- Forms the top and both ends of a charge air tank. Flat front and back walls close it.
- Datum: the pack's centre line and the upper face of the tube plate the tank stands on. The plate runs from the centre line to 354 mm left and is 78 mm wide.
- A second tank starts at the centre line; a steel upright stands 357.5 mm left.
- The outlet port, a 73 mm tube with a 79 mm collar, passes through the front wall 136 mm left and 92 mm up.
- Air rises from 21 tubes spread along the plate and leaves by the port.
- 200 kPa inside; air about 65 °C.
- Height available: 158 mm.
- 1,500 needed each year.

Air gathers towards the port, so the tank should be tallest there and taper to both ends. The roof is one strip of 4 mm 5052 sheet, 78 mm wide. It rises 41 mm at each end, then slopes up to a rounded peak.

The peak's outer radius of 45 mm is centred on the port. That leaves 5.5 mm round the 79 mm collar for its weld, and puts the top 137 mm above the plate.

The front and back walls fit inside the strip, which leaves the roof a free span of 70 mm. At 200 kPa that gives 0.2 × 70² / (2 × 4²) = 31 MPa, which welded 5052 carries.

A pressed or cast tank would need its own tool for 1,500 a year. This strip is laser cut, folded at the two eaves with an inside radius of one thickness, and rolled over the peak.

The model, in CadQuery:

```python
"""Left air tank roof."""

import cadquery as cq

WIDTH = 800
FLANGE = 42.5
INSIDE = WIDTH / 2 - FLANGE  # middle of the pack to each upright
TANK_T = 4
CORE_X = INSIDE - 3
AIR_TANK_D = 78
EAVE = 41
PEAK_R = 45
PEAK = (-130, 144.5)  # where the slopes would meet, above the header


def gable(inset=0):
    """Upper air tank, or its inside, standing on the header."""
    ridge = [(0, EAVE), PEAK, (-CORE_X, EAVE)]
    outline = cq.Workplane("XZ").polyline([(-CORE_X, -inset), (0, -inset), *ridge]).close()
    if inset:
        outline = outline.offset2D(-inset)
    body = outline.extrude(AIR_TANK_D / 2, both=True)
    for x, z in ridge:
        radius = PEAK_R if (x, z) == PEAK else 2 * TANK_T
        body = body.edges(cq.selectors.NearestToPointSelector((x, 0, z))).fillet(radius - inset)
    return body


roof = gable().cut(gable(TANK_T))

result = roof
```
